This is the front half of the clamp that grips a glue robot's cartridge holder, a smooth aluminium tube 55 mm in diameter. The rear half is fixed; its face stops 0.75 mm behind the tube's axis and has M5 threads, 14 mm deep, at 34 mm either side of the axis. An M5 x 30 screw goes in one side and a hand lever with an M5 x 30 stud and a 13 mm boss, only 10 mm across for the 4 mm next to the strap, in the other, so an operator can free the tube without tools. The clamp carries about 1 kg and must keep the tube from turning when the cap on it is tightened by hand, around 5 N m. We need 300 a year.

Turning is the hard case: 5 N m at 27.5 mm radius is about 180 N of grip. With 1 kN on each screw and friction of 0.15, the two halves together give some 600 N, so an ordinary pull on the lever is enough.

To get that, the strap must touch the tube before it touches the other half. Its ends stop 0.75 mm ahead of the axis, which leaves a 1.5 mm gap to close. The arch is 7 mm thick over the tube and 10 mm wide, milled from 6061-T6 flat bar, with a 1.5 mm radius where it runs into the ears.

The ears' flat fronts stand 20 mm ahead of the axis. With 30 mm screws that leaves a little over 9 mm in the rear half's threads. The holes are plain 5.5 mm.

That radius is small so that the lever sits flat. Its 10 mm foot reaches in to 29 mm from the middle. A 3.2 mm radius would run out to 29.7 mm and lift the foot's edge by 0.08 mm; 1.5 mm ends at 28.9 mm, and a 3 mm cutter can still mill it.

The model, in build123d:

```python
"""Clamp strap."""

from build123d import *

HEAD_HALF = 40
CLAMP_T = 10
CLAMP_SCREW_X = 34
STRAP_EAR = 20
TUBE_D = 55
CLEAR = {3: 3.4, 4: 4.5, 5: 5.5, 8: 9}
UP = (0, 0, 1)
FRONT = (0, -1, 0)
CUT = Mode.SUBTRACT
BELOW = (Align.CENTER, Align.CENTER, Align.MAX)


def span(size, middle=0):
    return middle - size / 2, middle + size / 2


def seat(point, way=UP):
    """The place of a screw or hole at point, whose head or mouth looks along way."""
    return Plane(origin=point, z_dir=way).location


def holes(points, way, *steps):
    """Holes of (diameter, depth) steps, whose mouths look along way."""
    with Locations(*[seat(p, way) for p in points]):
        for d, depth in steps:
            Cylinder(d / 2, depth, align=BELOW, mode=CUT)


with BuildPart() as strap:
    with BuildSketch() as plan:
        Circle(TUBE_D / 2 + 7)
        RectangleRounded(2 * HEAD_HALF, 2 * STRAP_EAR, 1)
        fillet([v for v in plan.vertices() if abs(v.Y + STRAP_EAR) < 0.01 and abs(v.X) < CLAMP_SCREW_X], 1.5)  # ends short of the lever's foot
        Circle(TUBE_D / 2, mode=CUT)
        with Locations((0, -0.75)):
            Rectangle(100, 50, align=(Align.CENTER, Align.MIN), mode=CUT)
    extrude(amount=CLAMP_T)
    holes([(x, -STRAP_EAR, CLAMP_T / 2) for x in span(2 * CLAMP_SCREW_X)], FRONT, (CLEAR[5], STRAP_EAR))

result = strap.part
```
